Floor of a 2 kg robot vacuum, 245 mm across, that crosses 5 mm strips; 300,000 a year. Datum: ground under its centre, z up, front −y; mm.

- Wheel pods on z 24.3: screws (±42.4, −45), (±57, 28), (±94, −6.2); tyres Ø60, x 70–86, y 4
- Battery 74 × 43 × 43 from below, y −46; cover screws (±42.4, −30/−62)
- Caster (0, −86): stem Ø4, fork Ø29 below z 27, clip z 37
- Brush shaft (−70, −65.5); screws (−52.9, −56.6), (−66.7, −90.5), z 37.4
- Fan Ø54 (0, 5), z 16; duct screws (±30.8, 5, 44)
- Lidar (±29, −34/24, 63); board (±35.5, −53.7, 62)
- Top-shell screws (±22, −76.5), (±99, 30)
- Roller deck 130 × 42, y 58; pivots Ø4, y 8, z 16, |x| 38–44
- Bin on z 26, y 83–114
- Bumper pegs Ø6.8, radius 116.3, 12/42/72° below ±x; stroke 3
- Cliff sensors (±19, −100), (±99, 11); carpet sensor Ø14 (42, −88); speaker Ø20 (59, −70)
- Bump switches (±92, −57.5, 28.3)
- Front sensor window: tab 20 × 1.6 upright in a slot, x 0, y −107.1 to −105.5, foot z 29; its cup lies above z 36.5
- Dock receivers (±5.4, 119.2); contacts radius 120–122, 73/107°

So many seats have to hold their places to each other that one piece should carry them all. I mould it in ABS, with a 2 mm floor.

The belly lies 11 mm above the ground and climbs at 24 degrees to a flat edge, so a strip slides under it. Two ribs lead a high edge down onto the caster.

The battery's well is a box open below. Its roof also carries the board's screws and the two front lidar screws, which saves tall posts there. The caster's stem turns in a sleeve 10 mm long with a 4.15 mm bore, above a dome that clears the fork.

The deck's pivots drop into 4.2 mm slots that are open at the top, so no slide is needed for them. Each bumper peg runs in a 10 mm notch centred 1.5 mm behind it; together the notches set the 3 mm stroke. Low ribs carry the bin, and a channel below it takes the rear leads.

The part in build123d (millimetres):

```python
"""Chassis."""

import math
from build123d import *

WALL, THIN = 2.0, 1.6  # shells; inner housings
DRAFT = 0.6  # degrees
CORNER_R, ROOT_R = 1, 0.6  # inside corners between walls, and at the roots of ribs
VESTIGE = 0.5  # the room that is left for what stands of a gate
LAND = 2.8  # undrafted: depth of the cliff and carpet sensors' seats, height of the bump switches' pegs
SMALL_PILOT = 1.7
SMALL_BOSS = 5.4
LARGE_CLEAR = 3.2
LARGE_BOSS = 6.6
BODY_R = 122.5
SKIRT_Z = 20
SEAM_Z = 29.5
SHELL_START = 11
BIN_SEAM = 45
BELLY_Z, BELLY_R = 11, 82
LEDGE_Z, LEDGE_IN, LEDGE_OUT = 22.3, 107, 117  # flat edge of the chassis
FLOOR_Z, SEAT_Z = BELLY_Z + WALL, LEDGE_Z + WALL
DECK_Z = 72  # underside of the deck below the lid
WINDOW_H = 30
WINDOW_Z = 51.5
WINDOW_Y = -117.5
WINDOW_DEPTH = 12
BUMP = 3  # travel
BUMPER_PEG, BUMPER_EAR_R = 6.8, 118.5  # the rim's pegs float in round notches of the chassis; ears hold the outermost
BUMPER_BOSS_R = 116.3
BUMPER_ANGLES = (-168, -138, -108, -72, -42, -12)
BUMP_SWITCH = (92, -57.5)
BUMP_SWITCH_Z = SEAT_Z + 4
TYRE_W = 16
CASE_X = 68
TYRE_GAP = 2
POD_X = 45.5
POD_FRONT = -51.5
POD_OUT = 108
POD = [(POD_X, POD_FRONT), (103.5, POD_FRONT), (POD_OUT, -44), (POD_OUT, -10), (90, -10), (90, 37.5), (66.5, 37.5), (66.5, 24.5), (POD_X, 24.5)]
POD_SCREWS = [(42.4, -45), (57, 28), (94, -6.2)]
CASTER = (0, -86)
CASTER_ROOF = 27
CASTER_TOP = 37
CASTER_BOWL = (7.4, 5), (14.3, 13.4)  # radius and height at each end of the slope that lifts it over a sill
BRUSH = (-70, -65.5)
BRUSH_UNIT_Z, BRUSH_UNIT_ANGLE = 39.4, -38
BRUSH_EARS = [(8, -17.6), (18, 17.6)]
ROLLER_Y = 58
TROUGH_X = 65
TROUGH_R = 21
DECK_PIVOT = (8, 16)
DECK_ARM_X = 38
SKID_X = 42.5
SKID_Y = 19
CATCH_X = 24
CATCH_W = 10
BIN_FLOOR = 26
BIN_STEP = 46
DOOR_TAB_X = 70.9
BAY_Y, BAY_X = 80.6, 86  # the wall that shuts the bin's bay off from the motors and leads
WIRE_R = 109.6
WIRE_W = 2.8
BIN_BACK = 114.5
FAN = (0, 5)
FAN_R = 27
FAN_Z = (16, 42)
FAN_OUTLET = (-34, 0, -FAN_R + 0.5, -FAN_R + 15.5)
DUCT_Z = (44, 60)
DUCT_POSTS = [(-30.8, 5), (30.8, 5)]
BATTERY, BATTERY_Y = (74, 43, 43), -46  # four cells 21700
BATTERY_ROOF = 56.6
COVER_SCREWS = [(x, BATTERY_Y + dy) for dy in (16, -16) for x in (-42.4, 42.4)]
BOARD_Z, BOARD_T = 62, 1.6
BOARD_SCREWS = [(-35.5, -53.7), (35.5, -53.7)]
FRONT_WELLS, REAR_WELLS = [(-22, -76.5), (22, -76.5)], [(-99, 30), (99, 30)]
LIDAR_POSTS, LIDAR_Z = [(-29, -34), (29, -34), (-29, 24), (29, 24)], 63
CLIFFS, CLIFF_Z = [(-19, -100, 0), (19, -100, 0), (-99, 11, 90), (99, 11, 90)], 22.5
SPEAKER, CARPET_SENSOR = (59, -70), (42, -88)
RECEIVERS = [(5.4, 119.2), (-5.4, 119.2)]  # a wall between them tells left from right
CONTACT_ANGLES = (73, 107)
CONTACT_W = 16
CONTACT_R = (120.2, 122)


def polar(r, degrees):
    return r * math.cos(math.radians(degrees)), r * math.sin(math.radians(degrees))


def lean(height):
    """What the draft takes off a side over that height."""
    return height * math.tan(math.radians(DRAFT))


def both(*spots):
    """The spots and their mirror images on the other side."""
    return [(side * x, y) for side in (1, -1) for x, y in spots]


def rect(x0, x1, y0, y1, r=0, grow=0):
    with BuildSketch() as s:
        with Locations(((x0 + x1) / 2, (y0 + y1) / 2)):
            size = abs(x1 - x0) + 2 * grow, abs(y1 - y0) + 2 * grow
            RectangleRounded(*size, r + grow) if r and r + grow > 0 else Rectangle(*size)
    return s.sketch


def tiles(w, h, spots, r=0):
    """Rectangles at (x, y) or (x, y, angle)."""
    with BuildSketch() as s:
        with Locations(*[Location((*spot[:2], 0), (0, 0, sum(spot[2:]))) for spot in spots]):
            RectangleRounded(w, h, r) if r else Rectangle(w, h)
    return s.sketch


def discs(d, spots=((0, 0),)):
    with BuildSketch() as s:
        with Locations(*spots):
            Circle(d / 2)
    return s.sketch


def bar(a, b, width):
    """A round-ended bar from a to b."""
    with BuildSketch() as s:
        SlotCenterPoint(((a[0] + b[0]) / 2, (a[1] + b[1]) / 2), b, width)
    return s.sketch


def outline(points, r=0, grow=0):
    """A polygon; a point (x, y, radius) has a rounding of its own."""
    anticlockwise = sum(a[0] * b[1] - a[1] * b[0] for a, b in zip(points, points[1:] + points[:1])) > 0
    with BuildSketch() as s:
        Polygon(*[p[:2] for p in points[::1 if anticlockwise else -1]], align=None)
        for p in points:
            if p[2:]:
                fillet(s.vertices().sort_by_distance((*p[:2], 0))[0], p[2])
        if grow:
            offset(amount=grow, kind=Kind.INTERSECTION)
        if r:
            fillet(s.vertices(), r)
    return s.sketch


def wedge(a0, a1, gap=0):
    """The sector between two angles that lie evenly about +y, with gap added to each side."""
    start = -gap / math.cos(math.radians(a0))
    return outline([(x, y + start) for x, y in ((0, 0), polar(300, a0), polar(300, a1))])


def prism(sketch, z0, z1, draft=DRAFT, on=Plane.XY, r=0):
    """The sketch, extruded from z0 to z1 along the plane's normal; it narrows by the draft toward z1, where r rounds its edge."""
    with BuildPart() as form:
        extrude(sketch, amount=abs(z1 - z0), dir=(0, 0, 1), taper=draft)
        if r:
            fillet(form.edges().group_by(Axis.Z)[-1], r)
    return on.offset(z0).location * (form.part if z1 > z0 else form.part.mirror(Plane.XY))


def rise(sketch, z0, z1, draft=DRAFT, on=Plane.XY, r=0):
    add(prism(sketch, z0, z1, draft, on, r))


def pocket(sketch, z0, z1, draft=DRAFT, on=Plane.XY, r=0):
    add(prism(sketch, z0, z1, draft, on, r), mode=Mode.SUBTRACT)


def roots(p, z, way):
    """The sharp edges in which walls and ribs stand on the level z (way 1) or hang from it (way -1)."""
    level = {e for f in p.faces().filter_by(Plane.XY) if abs(f.center().Z - z) < 1e-3 for e in f.edges()}
    return [e for f in p.faces() if way * (f.center().Z - z) > 0.1 for e in f.edges() if e in level and abs(f.normal_at(e @ 0.5).Z) < 0.85]


def holes(d, spots, z0, z1, on=Plane.XY):
    pocket(discs(d, spots), z0, z1, 0, on)


def turned(profile):
    """The profile of (radius, z) points, revolved about z."""
    with BuildPart() as form:
        revolve(Plane.XZ * outline(profile), Axis.Z)
    return form.part


def drafted(section, plan, z0, z1):
    """A rib with that side view; its faces lean in from the plan at z0 toward z1."""
    return prism(section, -150, 150, 0, SIDE) & prism(plan, z0, z1)


SIDE = Plane.YZ
BRUSH_PLACE = Plane((*BRUSH, BRUSH_UNIT_Z), (*polar(1, BRUSH_UNIT_ANGLE), 0), (0, 0, -1)).location


def spot(place, *point):
    """Where a point of a placed piece lies."""
    return tuple(round(v, 3) for v in (place * Pos(*point)).position)


SWITCH_HOLES = (-3.25, 3.25)
BUMP_SCREWS, BUMP_PEGS = (both((BUMP_SWITCH[0] + dx, BUMP_SWITCH[1])) for dx in SWITCH_HOLES)
BUMPER_BOSSES = [polar(BUMPER_BOSS_R, a) for a in BUMPER_ANGLES]
BRUSH_POSTS = [spot(BRUSH_PLACE, *ear)[:2] for ear in BRUSH_EARS]
WINDOW_BACK = WINDOW_Y + WINDOW_DEPTH


def battery_bay(grow=0):
    return rect(-BATTERY[0] / 2, BATTERY[0] / 2, BATTERY_Y - BATTERY[1] / 2, BATTERY_Y + BATTERY[1] / 2, 0.3, 0.7 + grow)


def pod_plan(side, grow=0):
    return outline([(side * x, y) for x, y in POD], 1, grow)


def wheel_opening(side):
    inner, outer = POD_X + THIN, CASE_X + TYRE_W + 2 * TYRE_GAP
    return outline([(side * x, y, 0.5) for x, y in ((inner + 0.4, -43), (CASE_X + 1.5, -43), (CASE_X + 1.5, -37), (outer, -37), (outer, 35.5), (CASE_X + 0.5, 35.5), (CASE_X + 0.5, 22.5), (inner + 0.4, 22.5))])


def deck_opening():
    """Close round the deck, so that little of the exhaust leaves at the floor."""
    front, back = ROLLER_Y - TROUGH_R - 0.6, ROLLER_Y + TROUGH_R + 1.2
    catches = [rect(x - CATCH_W / 2 - 0.8, x + CATCH_W / 2 + 0.8, front - 2.4, back + 2.4) for x in (-CATCH_X, CATCH_X)]
    skids = [rect(x - 1.7, x + 1.7, SKID_Y - 1, ROLLER_Y) for x in (-SKID_X, SKID_X)]
    ends = [rect(-TROUGH_X - 9.5, 0, ROLLER_Y - 6.5, ROLLER_Y + 6.5), rect(0, TROUGH_X + 13.5, ROLLER_Y - 16, ROLLER_Y + 15.5)]
    return rect(-TROUGH_X - 0.8, TROUGH_X + 0.8, front, back) + catches + skids + ends


def receiver_notches():
    """The dock receivers look out through the rear sill."""
    return tiles(7.1, 8, [(x, y + 1.7) for x, y in RECEIVERS])


def cover_ears(width):
    return bar(*COVER_SCREWS[:2], width) + bar(*COVER_SCREWS[2:], width)


def pod_seat():
    """The wall that the left pod stands on, blended into the floor on both sides."""
    far, top = BODY_R + 10, SEAT_Z + 15
    ground = turned([(0, BELLY_Z), (far, BELLY_Z), (far, FLOOR_Z + (far - BELLY_R + 0.5) * (LEDGE_Z - BELLY_Z) / (LEDGE_IN - BELLY_R)), (BELLY_R - 0.5, FLOOR_Z), (0, FLOOR_Z)])
    feet = lambda form: [e for e in form.faces().filter_by(lambda f: f.bounding_box().max.Z > top - 0.1).edges() if e.bounding_box().max.Z < top - 1]
    with BuildPart() as room:
        add(prism(pod_plan(1, lean(top - SEAT_Z) - THIN), top, BELLY_Z) - ground)
        fillet(feet(room), THIN / 2)
    with BuildPart() as p:
        add(ground)
        rise(pod_plan(1, 0.2), BELLY_Z, top)
        fillet(feet(p), ROOT_R)
        add(room.part, mode=Mode.SUBTRACT)
        add(prism(pod_plan(1, 1.5), BELLY_Z, SEAT_Z, 0), mode=Mode.INTERSECT)
    return p.part


def mirrored(part, plane):
    with BuildPart() as p:
        add(part)
        mirror(about=plane, mode=Mode.REPLACE)
    return p.part


wells = FRONT_WELLS + REAR_WELLS
ears = rect(-130, 130, BUMPER_BOSSES[0][1] - 10, BUMPER_BOSSES[0][1]) & discs(2 * BUMPER_EAR_R)
with BuildPart() as p:
    add(turned([(0, BELLY_Z), (BELLY_R, BELLY_Z), (LEDGE_IN, LEDGE_Z), (BODY_R - 2.4, LEDGE_Z), (BODY_R - 2.4, SEAT_Z), (LEDGE_IN - 0.5, SEAT_Z), (BELLY_R - 0.5, FLOOR_Z), (0, FLOOR_Z)]))
    pocket(rect(-130, 130, -130, SHELL_START) - discs(2 * LEDGE_OUT) - ears, SKIRT_Z, SEAM_Z, 0)
    holes(BUMPER_PEG + BUMP + 0.2, [(x, y + BUMP / 2) for x, y in BUMPER_BOSSES], SKIRT_Z, SEAM_Z)  # the bumper's stops
    # rear sill
    sill = turned([(BODY_R - 3, LEDGE_Z), (BODY_R - WALL, SKIRT_Z), (BODY_R - 1.1, SKIRT_Z), (BODY_R - 0.2, SKIRT_Z + 2), (BODY_R, SEAM_Z - 0.5), (BODY_R - 2.4, SEAM_Z - 0.5), (BODY_R - 2.6, SEAT_Z), (BODY_R - 3, SEAT_Z)])
    add(sill & prism(wedge(BIN_SEAM, 180 - BIN_SEAM, -0.3), 0, SEAM_Z, 0))
    # battery well, caster dome and the seats of the wheel pods
    rise(battery_bay(THIN), BELLY_Z, BATTERY_ROOF + THIN)
    fillet(roots(p, FLOOR_Z, 1), CORNER_R)
    rise(discs(34, [CASTER]), BELLY_Z, CASTER_ROOF + WALL)
    rise(discs(8.4, [CASTER]), CASTER_ROOF, CASTER_TOP)
    left_seat = pod_seat()
    add([left_seat, mirrored(left_seat, Plane.YZ)])
    # posts and bosses
    rise(discs(LARGE_BOSS + 0.4, both(*POD_SCREWS)) + tiles(6, 4, both(*[(x, y - 2.6) for x, y in POD_SCREWS[1:]])), BELLY_Z, SEAT_Z)
    rise(discs(SMALL_BOSS + 0.4, BRUSH_POSTS), BELLY_Z, BRUSH_UNIT_Z - WALL)
    rise(discs(SMALL_BOSS + 0.4, DUCT_POSTS), BELLY_Z, DUCT_Z[0])
    rise(discs(7.4, LIDAR_POSTS[2:]), BELLY_Z, LIDAR_Z)
    rise(discs(SMALL_BOSS, LIDAR_POSTS[:2]), BATTERY_ROOF, LIDAR_Z)
    rise(discs(SMALL_BOSS, BOARD_SCREWS), BATTERY_ROOF, BOARD_Z)
    rise(discs(11.4, FRONT_WELLS), BELLY_Z, BOARD_Z)
    rise(tiles(3.6, 5, [(x, y + 6) for x, y in FRONT_WELLS]), BELLY_Z, BATTERY_ROOF)  # webs from the wells to the battery's wall
    rise(discs(11.4, REAR_WELLS), BELLY_Z, BOARD_Z + BOARD_T)
    rise(discs(10, COVER_SCREWS), BELLY_Z, 16)
    rise(discs(LARGE_BOSS + 0.4, COVER_SCREWS), BELLY_Z, 22)
    # seats of the sensors, switches and speaker
    rise(tiles(13.4, 9, CLIFFS, 1), BELLY_Z, CLIFF_Z + LAND)
    rise(discs(17.4, [CARPET_SENSOR]), BELLY_Z, SEAT_Z - 2 + LAND)
    rise(discs(23.4, [SPEAKER]), BELLY_Z, SEAT_Z + 2)
    rise(discs(4.6, BUMP_SCREWS) + discs(3.6, BUMP_PEGS), SKIRT_Z, BUMP_SWITCH_Z)
    rise(discs(2, BUMP_PEGS), BUMP_SWITCH_Z, BUMP_SWITCH_Z + LAND, 0)
    rise(rect(-12, 12, WINDOW_BACK - 3.3, WINDOW_BACK + 1.7), SKIRT_Z, WINDOW_Z - WINDOW_H / 2 - 0.2)
    # fan seat, the deck's bearings, the ribs that carry the bin and the walls of its bay
    rise(tiles(3, 6, [(FAN[0] + x, FAN[1] + y, a) for a in (45, 135, -45, -135) for x, y in [polar(FAN_R + 1.7, a)]]), BELLY_Z, FAN_Z[0] + 3.5)
    rise(rect(DUCT_POSTS[0][0] - 0.9, DUCT_POSTS[0][0] + 0.9, FAN[1] + FAN_OUTLET[3] + 0.1, FAN[1] - 2), BELLY_Z, FAN_Z[0] + 11)  # this web and the battery's wall key the fan's outlet
    rise(tiles(4, 7.6, both((DECK_ARM_X + 3.8, DECK_PIVOT[0]))), BELLY_Z, DECK_PIVOT[1] + 2.1)
    rise(tiles(THIN, 15, both((22, 95.5))) + tiles(THIN, 8, both((50, 88.5))), BELLY_Z, BIN_FLOOR)
    channel = (discs(2 * WIRE_R + WIRE_W + 2.4) - discs(2 * WIRE_R - WIRE_W - 2.4)) - (discs(2 * WIRE_R + WIRE_W) - discs(2 * WIRE_R - WIRE_W))
    rise((channel & wedge(51, 129)) - wedge(78, 102) - discs(12, [polar(WIRE_R + 5, 90 + way * 22) for way in (1, -1)]), SEAT_Z, BIN_FLOOR, 0)
    wire_x = math.sqrt(WIRE_R**2 - BAY_Y**2)
    for x0, x1 in ((TROUGH_X + 1.6, wire_x - 3), (wire_x + 3, BAY_X)):
        rise(tiles(x1 - x0, WALL, both(((x0 + x1) / 2, BAY_Y))), SKIRT_Z, BIN_STEP - 0.5)
    rise(tiles(WALL, 6, both((DOOR_TAB_X + 2.8, 87.4))), SKIRT_Z, BIN_FLOOR + 8)
    rise(tiles(8, THIN, both((14, BIN_BACK + 0.75))), LEDGE_Z, BIN_FLOOR + 4)
    rise(rect(-10.8, 10.8, 117.4, 120.6), LEDGE_Z, SEAM_Z - 0.5)
    add(turned([(0, 0), (BODY_R - 3, 0), (BODY_R - 3, LEDGE_Z), (LEDGE_IN, LEDGE_Z), (BELLY_R, BELLY_Z), (0, BELLY_Z)]), mode=Mode.SUBTRACT)
    # two ribs lead a high sill down onto the caster's bowl
    foot, (bowl_r, bowl_z) = CASTER[1] - 21.4, CASTER_BOWL[1]
    add(drafted(outline([(foot, LEDGE_Z + 1), (foot, SKIRT_Z), (CASTER[1] - bowl_r - 1.2, bowl_z - 0.4), (CASTER[1] - bowl_r + 1, bowl_z - 0.4), (CASTER[1] - bowl_r + 1, LEDGE_Z + 1)]), tiles(WALL, 7.8, both((4, foot + 4))), LEDGE_Z + 1, BELLY_Z))
    # hollows that open downward
    pocket(battery_bay(), BELLY_Z, BATTERY_ROOF, r=ROOT_R)
    notch = tiles(6, 2 * VESTIGE, [(0, battery_bay(1).bounding_box().min.Y)])  # clears the cover's gate
    pocket(battery_bay(1) + cover_ears(7.4) + notch, BELLY_Z, BELLY_Z + THIN, 0)
    holes(7.4, COVER_SCREWS, BELLY_Z, 14.4)
    pocket(discs(30.4, [CASTER]), BELLY_Z, CASTER_ROOF, r=CORNER_R)
    pocket(discs(8, FRONT_WELLS), BELLY_Z, BOARD_Z - WALL)
    pocket(discs(8, REAR_WELLS), BELLY_Z, BOARD_Z + BOARD_T - WALL)
    pocket(discs(4.6, LIDAR_POSTS[2:]), BELLY_Z, BATTERY_ROOF)
    pocket(discs(3, BRUSH_POSTS + DUCT_POSTS), BELLY_Z, BRUSH_UNIT_Z - 12)
    pocket(discs(12, [CARPET_SENSOR]), BELLY_Z, SEAT_Z - 2, 0)
    pocket(tiles(9, 4.6, CLIFFS), BELLY_Z, CLIFF_Z, 0)
    # openings
    pocket(wheel_opening(1) + wheel_opening(-1) + deck_opening(), SEAT_Z, BELLY_Z)
    pocket(outline([(10, -52.5), (31, -52.5), (31, -38.5), (25, -38.5), (25, -25.8), (10, -25.8)], 2), BOARD_Z, BATTERY_ROOF - 1)  # the battery's lead comes up to the board
    holes(10, [BRUSH], BELLY_Z, SEAT_Z)
    holes(4.15, [CASTER], BELLY_Z, CASTER_TOP)
    holes(LARGE_CLEAR, wells, BELLY_Z, DECK_Z)
    pocket(discs(SMALL_PILOT, LIDAR_POSTS + BOARD_SCREWS), LIDAR_Z, BATTERY_ROOF - 1)
    pocket(discs(SMALL_PILOT, COVER_SCREWS), 14, 20.6)
    for spots, z, depth in ((both(*POD_SCREWS), SEAT_Z, 6.5), (BRUSH_POSTS, BRUSH_UNIT_Z - WALL, 8.5), (DUCT_POSTS, DUCT_Z[0], 8.5)):
        pocket(discs(SMALL_PILOT, spots), z, z - depth)
    pocket(discs(1.6, BUMP_SCREWS), BUMP_SWITCH_Z, BUMP_SWITCH_Z - 4.8)
    # pockets that open upward
    pocket(tiles(10.4, 6, CLIFFS), CLIFF_Z, SEAM_Z, 0)
    holes(14.2, [CARPET_SENSOR], SEAT_Z - 2, SEAM_Z)
    holes(20.1, [SPEAKER], SEAT_Z, SEAM_Z)
    add(prism(discs(17.6, [SPEAKER]), SEAT_Z, BELLY_Z) & turned([(0, FLOOR_Z), (BELLY_R - 0.5, FLOOR_Z), (LEDGE_IN - 0.5, SEAT_Z), (0, SEAT_Z)]), mode=Mode.SUBTRACT)
    holes(2.6, [SPEAKER] + [(SPEAKER[0] + x, SPEAKER[1] + y) for a in range(0, 360, 60) for x, y in [polar(5.4, a)]], BELLY_Z, SEAT_Z)
    pocket(rect(-10.3, 10.3, WINDOW_BACK - THIN - 0.15, WINDOW_BACK + 0.15), WINDOW_Z - WINDOW_H / 2, SEAM_Z - 0.5)
    pocket(bar(DECK_PIVOT, (DECK_PIVOT[0], SEAT_Z), 4.2), -DECK_ARM_X - 6, -DECK_ARM_X, 0, SIDE)
    pocket(bar(DECK_PIVOT, (DECK_PIVOT[0], SEAT_Z), 4.2), DECK_ARM_X, DECK_ARM_X + 6, 0, SIDE)
    pocket(receiver_notches(), SEAT_Z, SEAM_Z, 0)
    for r, z in ((CONTACT_R[1] + 1, SKIRT_Z + 1.4), (CONTACT_R[0] - 1, SEAT_Z)):  # flats for the contacts
        pocket(tiles(2, CONTACT_W + 0.6, [(*polar(r, a), a) for a in CONTACT_ANGLES]), z, SEAM_Z, 0)

result = p.part
```
